Straps that lash a load to the front lift of an orchard platform pass over the lift frame's top bar, a 76 mm square tube with 7 mm corner radii, and this small stop keeps a strap from creeping sideways along it. It sits on the bar's upper face and may be pushed along the bar with about 1 kN. Straps, sleeves and branches brush over it all season, so it mustn't cut or catch; 450 a year.

A stop for a flat strap needs little height but a blunt face. This one rises 16 mm, several times a strap's thickness, and is 19.05 mm thick along the bar, so it is no thin blade. Thickness alone doesn't blunt its edges, though: the laser leaves a square corner with no radius at all along both faces, sharp enough to cut a strap or a sleeve. So the sides and top are rounded to 2 mm along both faces before the stop is welded on; the foot stays square.

Strength hardly matters: 1 kN at the very top gives 16 N m on a root of 40 × 19 mm, about 7 MPa. The 40 mm foot matters more. It spreads the push over a long weld and stays on the flat of the tube, 62 mm wide between the corner radii.

Across the bar the outline narrows from 40 mm at the foot to 20 mm at the top, with 8 mm radii, so that branches and sleeves slide over it. I laser-cut it from S355 plate, like other small pieces of that thickness, grind the 2 mm radii and weld it on. It has no hole, since nothing is fastened to it.

The model, in OpenSCAD:

```openscad
// Top bar lug.

$fn = 96;

T19 = 19.05;
TOP_LUG = [40, 16];
CORNER_R = 8;
EDGE_R = 2;  // along both faces, where straps and sleeves rub

length = TOP_LUG[0];
height = TOP_LUG[1];

// The lug's outline, drawn in by inset on all sides but the foot.
// The flanks run on below the foot before they are trimmed at y = 0.
module outline(inset = 0) {
    intersection() {
        offset(r = CORNER_R - inset)
            offset(delta = -CORNER_R)
                polygon([
                    [length * 3 / 4, -height],
                    [length / 4, height],
                    [-length / 4, height],
                    [-length * 3 / 4, -height]
                ]);
        translate([-length, 0])
            square([2 * length, 2 * height]);
    }
}

// all but the foot, which is welded
hull()
    for (a = [0 : 360 / $fn : 90]) {
        z = EDGE_R * (1 - cos(a));
        translate([0, 0, z])
            linear_extrude(height = T19 - 2 * z)
                outline(EDGE_R * (1 - sin(a)));
    }
```
